It carries the motor and rail end of a sliding weight in a rolling ball. From the ball's centre: z along the rail, y along the motor, x toward the rods.

- Motor: 46 mm, axis at x 0, z 145; back at y -38.5 with an 8 mm bore and four M3 on a 25 circle.
- Rods: two, 6 mm, at x 33, y ±11, ending at z 151. The carriage stops at z 136; 12 mm buffers, 12 long, stand 9 proud of that.
- Belt idlers: two, 8.5 wide on 9.5 mm sleeves, about y 0, M3 axles at (x 36, z 165) and (24.6, 158).
- Cover: on y 17, with 3.3 mm locating holes at (36, 146) and (2, 172.5).
- Hub: underside at z 177, socket 24.3 across and 8 deep, four keys 2.6 × 2 from 5.8 mm out, M4 screw.

Otherwise stay within radius 180. Belt pull 43 N, buffers 500 N. This end should be light. Fifteen a year.

One piece holds motor, rods and idlers in line. Its belt way and blind bores would need several milling set-ups, so it is sintered PA12, which prints without supports.

A spine and roof wrap the motor, and a 6.5 mm rear plate takes its four screws, with a 2 mm spigot in the motor's bore. The rods are glued in 6.3 mm bores that end at z 152, which leaves 1 mm to set the module's length.

Each buffer stands in a 3 mm rebate. Round the bore's chamfer it bears on π/4 × (12² − 7.3²) = 71 mm², so a hard stop presses with 500 / 142 = 3.5 MPa.

A 9.5 mm slot clears belt and idlers, and two 3 mm pegs place the cover. The boss is grooved for the hub's keys and bored 5.6 mm for an M4 insert. To save weight, the body behind the rail is hollowed from the motor's side to 2.5 mm walls. The roof thins to 2.1 mm under the hub, and the side wall to 1.4 mm at the bore for the inner idler's screw head.

The part in CadQuery (millimetres):

```python
"""Motor bracket."""

from math import cos, radians, sin
import cadquery as cq

HUB_Z = 177  # from the ball's centre to a hub's underside
BOSS_D, BOSS_H, BOSS_PLAY = 24, 8, 0.3  # the boss that plugs into the hub, and the play in its key grooves
CROSS_KEY_W, CROSS_KEY_H, CROSS_KEY_FROM = 2.6, 2, 5.5
RAIL_OFFSET, ROD_Y, ROD_D = 30, 11, 6  # from the mounting axis to the rods' near side
RAIL_X = RAIL_OFFSET + ROD_D / 2
GLUED_SEAT = 16
CARRIAGE_L = 60
TRAVEL_UP = 106
MOTOR_STOP = TRAVEL_UP + CARRIAGE_L / 2
BUMPER_D = 12
BUMPER_SINK = 3
BUMPER_BULGE = 1
MOTOR_Z = 145
MOTOR_D = 46
MOTOR_L = 33.5
MOTOR_BORE = 8
MOTOR_PCD = 25
ROTOR_Y = -5
MOTOR_Y = ROTOR_Y - MOTOR_L
BELT_ROOT = 0.254
BELT_BACK = 0.376
BELT_TOOTH_H = 0.75
SPIGOT_L = 2
IDLER_D = 10
IDLER_GAP = 9.5
TOOTH_SIDE_R, BACK_SIDE_R = IDLER_D / 2 + BELT_TOOTH_H + BELT_ROOT, IDLER_D / 2 + BELT_BACK
TOP_IDLER, FAR_IDLER = (36, 165), (36, -161)
BACK_IDLER = (FAR_IDLER[0] - TOOTH_SIDE_R - BACK_SIDE_R, 158)
RETURN_X = FAR_IDLER[0] - TOOTH_SIDE_R
DOME_R, MOTOR_ROOM_R = 178.5, MOTOR_D / 2 + 0.6
CHEEK_Y = 17
PLATE_T = 6.5
AXLE_HEAD_Y = -13
BRACKET_X, BRACKET_LOW_X, BRACKET_TOP, BRACKET_BACK_Y = 42, 29, 172, -CHEEK_Y
CORE_WALL, CORE_HUB_R = 2.5, 16.5  # behind the rail, the bracket is cored from the motor's side to lighten the heavy end
PEG_D = 3
PEG_L = 2.5
PEGS = [(36, 146), (2, 172.5)]
M3_CLEAR = 3.4
HEAD_BORE = 6
PRINT_LEAD = 0.5
PRINT_PLAY = 0.3
BOSS_INSERT_HOLE, BOSS_INSERT_L = 5.6, 8.1  # standard M4 heat-set insert, 6.3 over its knurl


def polar(r, angle):
    return r * cos(radians(angle)), r * sin(radians(angle))


def across(y):
    """The plane of a module's side outline (x, z) at y; it faces -y."""
    return cq.Workplane("XZ", origin=(0, y, 0))


def hub_boss():
    """The keyed boss that plugs into a hub, standing on z = 0."""
    key_h = CROSS_KEY_H + BOSS_PLAY
    grooves = (
        cq.Workplane("XY", origin=(0, 0, BOSS_H - key_h))
        .polarArray(CROSS_KEY_FROM, 0, 360, 4)
        .box(BOSS_D / 2, CROSS_KEY_W + BOSS_PLAY, key_h, centered=(False, True, False))
    )
    return cq.Workplane("XY").circle(BOSS_D / 2).extrude(BOSS_H).faces(">Z").edges().chamfer(PRINT_LEAD).cut(grooves)


def rod_seat(y, face_z, depth, play):
    """A blind seat for a rod, behind a rebate in which its buffer stands and bulges."""
    r, seat_r = BUMPER_D / 2 + BUMPER_BULGE, (ROD_D + play) / 2
    rebate = cq.Workplane("XY", origin=(RAIL_X - 2 * r, y - r, face_z - BUMPER_SINK)).box(3 * r, 2 * r, 2 * BUMPER_SINK, centered=False)
    seat = (
        cq.Workplane("XZ")
        .polyline([(0, 0), (seat_r + PRINT_LEAD, 0), (seat_r, PRINT_LEAD), (seat_r, depth - BUMPER_SINK), (0, depth - BUMPER_SINK)])
        .close()
        .revolve(360, (0, 0, 0), (0, 1, 0))
        .translate((RAIL_X, y, face_z + BUMPER_SINK))
    )
    return rebate.union(seat)


plate_y, spine = MOTOR_Y - PLATE_T, BRACKET_LOW_X - CORE_WALL
core_y, core_l = BRACKET_BACK_Y - CORE_WALL, BRACKET_BACK_Y - plate_y - 2 * CORE_WALL
core = (
    across(core_y)
    .polyline([(CORE_WALL - BOSS_D / 2, MOTOR_STOP + CORE_WALL), (spine, MOTOR_STOP + CORE_WALL), (spine, HUB_Z), (CORE_WALL - BOSS_D / 2, HUB_Z)])
    .close()
    .extrude(core_l)
    .union(across(core_y).moveTo(0, MOTOR_Z).circle(MOTOR_D / 2 - CORE_WALL).extrude(core_l))
    .cut(across(core_y).moveTo(0, MOTOR_Z).circle(CORE_HUB_R).extrude(core_l))
    .intersect(cq.Workplane("XZ").sphere(DOME_R - CORE_WALL))
)

# spine and roof, wrapped round the motor
bracket = (
    across(CHEEK_Y)
    .polyline([
        (0, MOTOR_STOP), (BRACKET_X - 5, MOTOR_STOP), (BRACKET_X, MOTOR_STOP + 5),
        (BRACKET_X, HUB_Z), (-BOSS_D / 2, HUB_Z), (-BOSS_D / 2 - 4, MOTOR_Z + 15),
    ])
    .close()
    .extrude(CHEEK_Y - MOTOR_Y)
    .cut(across(CHEEK_Y).moveTo(0, MOTOR_Z).circle(MOTOR_ROOM_R).extrude(CHEEK_Y - MOTOR_Y))
)

# rear plate
plate = (
    across(MOTOR_Y)
    .polyline([
        *[(x, z + MOTOR_Z) for x, z in (polar(MOTOR_D / 2, -55), polar(MOTOR_D / 2, 150))],
        (-BOSS_D / 2, HUB_Z), (BRACKET_LOW_X, HUB_Z), (BRACKET_LOW_X, MOTOR_STOP),
    ])
    .close()
    .extrude(PLATE_T)
    .union(across(MOTOR_Y).moveTo(0, MOTOR_Z).circle(MOTOR_D / 2).extrude(PLATE_T))
)
spigot = across(MOTOR_Y).moveTo(0, MOTOR_Z).circle((MOTOR_BORE - PRINT_PLAY) / 2).extrude(-SPIGOT_L)
bracket = bracket.union(plate).union(spigot)

# the spine steps down beside the motor, the roof is rounded to stay within radius 180
step = (
    cq.Workplane("XY", origin=(0, 0, MOTOR_STOP))
    .polyline([
        (BRACKET_X, BRACKET_BACK_Y), (BRACKET_LOW_X + 3, BRACKET_BACK_Y), (BRACKET_LOW_X, BRACKET_BACK_Y - 12),
        (BRACKET_LOW_X, plate_y), (BRACKET_X, plate_y),
    ])
    .close()
    .extrude(HUB_Z - MOTOR_STOP)
)
bracket = bracket.cut(step).intersect(cq.Workplane("XZ").sphere(DOME_R)).cut(core)

insert_hole = cq.Workplane("XY", origin=(0, 0, HUB_Z + BOSS_H)).circle(BOSS_INSERT_HOLE / 2).extrude(-(BOSS_INSERT_L + 1))
bracket = bracket.union(hub_boss().translate((0, 0, HUB_Z))).cut(insert_hole)

# belt way, with a bridge between the rod seats
inner_run = RETURN_X - 1.5
belt_way = (
    across(0)
    .polyline([
        (inner_run, MOTOR_STOP), (BRACKET_X, MOTOR_STOP), (BRACKET_X, HUB_Z), (BACK_IDLER[0], HUB_Z),
        (BACK_IDLER[0], BRACKET_TOP - 1), (0, MOTOR_Z + MOTOR_D / 2), (0, MOTOR_STOP + 12), (inner_run, MOTOR_STOP + 12),
    ])
    .close()
    .extrude(IDLER_GAP / 2, both=True)
)
bracket = bracket.cut(belt_way)
for y in (ROD_Y, -ROD_Y):
    bracket = bracket.cut(rod_seat(y, MOTOR_STOP, GLUED_SEAT, PRINT_PLAY))

# idler axles and motor screws
bracket = (
    bracket.copyWorkplane(across(plate_y))
    .pushPoints([TOP_IDLER, BACK_IDLER])
    .cboreHole(M3_CLEAR, HEAD_BORE, AXLE_HEAD_Y - plate_y)
)
bracket = (
    bracket.copyWorkplane(cq.Workplane("XZ", origin=(0, plate_y, MOTOR_Z)))
    .polarArray(MOTOR_PCD / 2, 45, 360, 4)
    .cboreHole(M3_CLEAR, HEAD_BORE, PLATE_T / 2, PLATE_T)
)

# pegs that locate the cover
pegs = across(CHEEK_Y).pushPoints(PEGS).circle(PEG_D / 2).extrude(-PEG_L)
bracket = bracket.union(pegs).edges(">Y").chamfer(PRINT_LEAD)

result = bracket
```
